This winding carries a breaker pole's full current round a magnetic trip. It must give at least 330 ampere-turns at 100 A, lose no more than 3 W cold, and survive a 5 kA fault until the breaker opens.

Datum: the trip's axis, with z = 0 on the steel yoke's top face.

- It goes round an insulating sleeve 9.6 mm in diameter.
- Two yoke uprights stand beside it; their nearest corners are 10 mm from the axis.
- A copper terminal lies above, underside at z 22.5, x ±5.5, flat from y -8 to -15.9, then bending down into a leg with its inner face at y -17.5. The upper end joins the flat.
- A flexible braid arrives at x 7, y -14, z -14.5, beside a yoke arm that reaches x 4.5.

Neighbouring turns must not touch bare. 300,000 a year.

Between sleeve and uprights there is 10 - 4.8 = 5.2 mm. Round copper wire of 4.25 mm goes in there, leaving 0.325 mm inside and 0.625 mm outside.

The height allows 3.6 turns at 4.85 mm pitch, which keeps 0.57 mm between turns round the coil. That makes 360 ampere-turns at 100 A. The developed length is about 210 mm and the section 14.2 mm², so the resistance is 0.255 mΩ and the loss 2.55 W cold.

Both tails are the same wire, so there are no joints inside the trip. The lower one drops past the yoke arm with 0.6 mm to spare and ends beside the braid. The upper one runs straight under the terminal, touching its face for brazing. All bends use the coil's own 7.25 mm radius, so a mandrel forms them without thinning the wire much. Enamel covers the turns; the tails stay bare. Where each tail runs straight past the next turn, the gap narrows to 0.3 mm, and this sets the wire's size. Brazing the upper tail can burn the enamel beside it, so the gap itself must keep the copper apart. Wire of 4.5 mm would lose only 2.3 W cold, but would leave 0.06 mm there, which forming can close, and the coil could touch bare.

CAD program (CadQuery, mm):

```python
"""Series coil. Here z = 0 lies 23.5 mm below the yoke's top face."""

from math import cos, hypot, radians, sin, tau
import cadquery as cq

COIL_WIRE = 4.25  # leaves 0.3 mm where a straight tail passes the next turn
COIL_R = 7.25
COIL_PITCH = 4.85
COIL_WRAP = 1295
COIL_TOP = 46


def turned(v, axis, angle):
    """Vector v turned about a unit axis square to it."""
    return v * cos(radians(angle)) + axis.cross(v) * sin(radians(angle))


def bent_wire(d, at, way, toward, moves):
    """Wire formed by moves: FEED length, TURN angle, or BEND angle, radius, pitch. Coils rise in pairs of tangent arcs."""
    profile = cq.Workplane(cq.Plane(origin=at, xDir=toward, normal=way)).circle(d / 2)
    path = []
    for word, amount, *bend in moves:
        if word == "FEED":
            end = at + way * amount
            path.append(cq.Edge.makeLine(at, end))
            at = end
        elif word == "TURN":
            toward = turned(toward, way, amount)
        else:
            (r, pitch), axis, n = bend, way.cross(toward).normalized(), round(amount / 100)
            for left in reversed(range(n)):
                inward = turned(toward, axis, amount / n)
                onward = (inward.cross(axis) * (tau * r) + axis * (pitch * bool(left))).normalized()
                chord = (toward - inward) * r + axis * (pitch * amount / 360 / n)
                lean = chord.dot(way + onward)
                reach = chord.Length ** 2 / (lean + hypot(lean, (way - onward).Length * chord.Length))
                middle = at + (chord + (way - onward) * reach) * 0.5
                end = at + chord
                arc = cq.Edge.makeTangentArc(at, way, middle)
                path += [arc, cq.Edge.makeTangentArc(middle, arc.tangentAt(1), end)]
                at, way, toward = end, onward, inward
    return profile.sweep(cq.Wire.assembleEdges(path), transition="transformed")


def series_coil_wire():
    start = 7
    rise = COIL_TOP - COIL_WIRE / 2 - COIL_PITCH * COIL_WRAP / 360 - COIL_R - start
    return COIL_WIRE, cq.Vector(COIL_R, -2 * COIL_R - 2, start), cq.Vector(0, 0, 1), cq.Vector(0, 1, 0), [
        ("FEED", rise), ("BEND", 90, COIL_R, 0), ("FEED", COIL_R + 2), ("TURN", 90), ("BEND", COIL_WRAP, COIL_R, COIL_PITCH), ("FEED", 12.5)]


result = bent_wire(*series_coil_wire())
```
